A captive nut pulls a helium coupling onto its port and must turn freely until tight.

Datum: the rear face of the shoulder on the coupling body, positive towards the port.

- Shoulder: 23.2 mm diameter, 7.4 mm long, rear edge broken by 0.15 mm.
- Behind it: a 20.4 mm neck, 3.6 mm long, then a 25 mm barrel, 5 mm long, then a hexagon 27.8 mm across its corners.
- The nut goes on from the port end and must not come off again.
- Port: 1-20 UNEF male thread, starting level with the body's sealing face at 10.7 mm.
- The valve opens during the last 3.9 mm of closing. At least two turns must be engaged before that.
- Tightening: 60 N m with a 1-3/16 inch spanner, about 11.8 kN of pull.
- Indoors, 10 to 50 °C, handled often.
- 6,000 a year.

The nut has to pass a 23.2 mm shoulder and then stay behind it. I turn it from 30.16 mm hexagon bar with an open skirt, and a die swages the skirt in once it is on the body. That needs a ductile steel, so it is 23MnB4, zinc plated. The die is in segments that close radially, as in a hose crimper: a solid ring, 26.4 mm at its throat, would not pass the body's hexagon.

Open, the lip's bore is 23.5 mm. Closed, it is 20.8 mm, which overlaps the shoulder by 1.2 mm a side and clears the neck by 0.2 mm. The lip is 3 mm thick and sits in the 3.6 mm neck with 0.1 mm of play in front and 0.5 mm behind. It bears on 72 mm², at 164 MPa when fully tightened.

The skirt is 29.8 mm outside and 26 mm inside. Its 166 mm² carries the pull at 71 MPa.

The threaded hexagon is 9 mm long and ends 7.7 mm past the sealing face. Less 3.9 mm of valve lift and a 0.15 mm chamfer, that gives 2.9 turns before gas passes.

The model, in build123d:

```python
"""Swivel nut. Turned with a straight skirt, which a polished die swages in behind the body's flange.

The origin is on the axis, 23.1 mm behind the brief's datum (the shoulder's rear face); +z points to the port.
"""

import math
from build123d import *

EDGE = 0.3  # broken edges
BREAK = 0.15  # on edges that seal or carry load
PLAY = 0.1
FLANGE_Z = (23.1, 30.5)
NUT_AF, NUT_CORNERS, NUT_HEX = 30.16, 33, (32.5, 41.5)  # 1-3/16 inch spanner
NUT_THREAD = 25.4
SKIRT_D, SKIRT_END_D, SKIRT_Z = 29.8, 26.4, 20
LIP_OPEN_D, LIP_FLARE_D, CHAMBER_D = 23.5, 25.1, 26  # as turned: the lip at its face and at the rim
LIP_DISH = 0.3  # the lip's face is turned as a cone, which the swaging tips square
LIP_D, LIP_ROOT_D = 20.8, 23.6  # as swaged: 1.2 a side behind the shoulder, and 0.2 clear round it
LIP_Z = FLANGE_Z[0] - PLAY


def corner_chamfer(flats, corners):
    """The diameter at which a hexagon's 30 degree chamfer starts, and its length."""
    face = flats - 0.4
    return face, (corners - face) / 2 * math.tan(math.radians(30))


def hexagon(flats, corners, z0, z1):
    """A length of hexagon bar, its corners turned down and chamfered."""
    face, drop = corner_chamfer(flats, corners)
    with BuildPart() as bar:
        with BuildSketch(Plane.XZ):
            Polygon((0, z0), (face / 2, z0), (corners / 2, z0 + drop), (corners / 2, z1 - drop), (face / 2, z1), (0, z1), align=None)
        revolve(axis=Axis.Z)
        with BuildSketch(Plane.XY.offset(z0)):
            RegularPolygon(flats / 2, 6, major_radius=False)
        extrude(amount=z1 - z0, mode=Mode.INTERSECT)
    return bar.part


closed = True

back, mouth = NUT_HEX
thread, chamber = NUT_THREAD / 2, CHAMBER_D / 2
with BuildPart() as nut:
    add(hexagon(NUT_AF, NUT_CORNERS, back, mouth))
    with BuildSketch(Plane.XZ):  # thread and countersink
        Polygon((0, back), (thread, back), (thread, mouth - BREAK), (thread + BREAK, mouth), (0, mouth), align=None)
    revolve(axis=Axis.Z, mode=Mode.SUBTRACT)
    with BuildSketch(Plane.XZ):  # skirt and lip
        if closed:
            with BuildLine():
                root = Line((SKIRT_D / 2, back), (chamber, back))
                lip = Polyline((SKIRT_END_D / 2, SKIRT_Z + EDGE), (SKIRT_END_D / 2 - EDGE, SKIRT_Z), (LIP_D / 2, SKIRT_Z),
                               (LIP_D / 2, LIP_Z), (LIP_ROOT_D / 2, LIP_Z))
                for side in (0, 1):
                    TangentArc(root @ side, lip @ side, tangent=(0, -1))
            make_face()
        else:
            Polygon((chamber, back), (chamber, LIP_Z + LIP_DISH / 2), (LIP_OPEN_D / 2, LIP_Z - LIP_DISH / 2), (LIP_FLARE_D / 2, SKIRT_Z),
                    (SKIRT_D / 2 - EDGE, SKIRT_Z), (SKIRT_D / 2, SKIRT_Z + EDGE), (SKIRT_D / 2, back), align=None)
    revolve(axis=Axis.Z)

result = nut.part
```
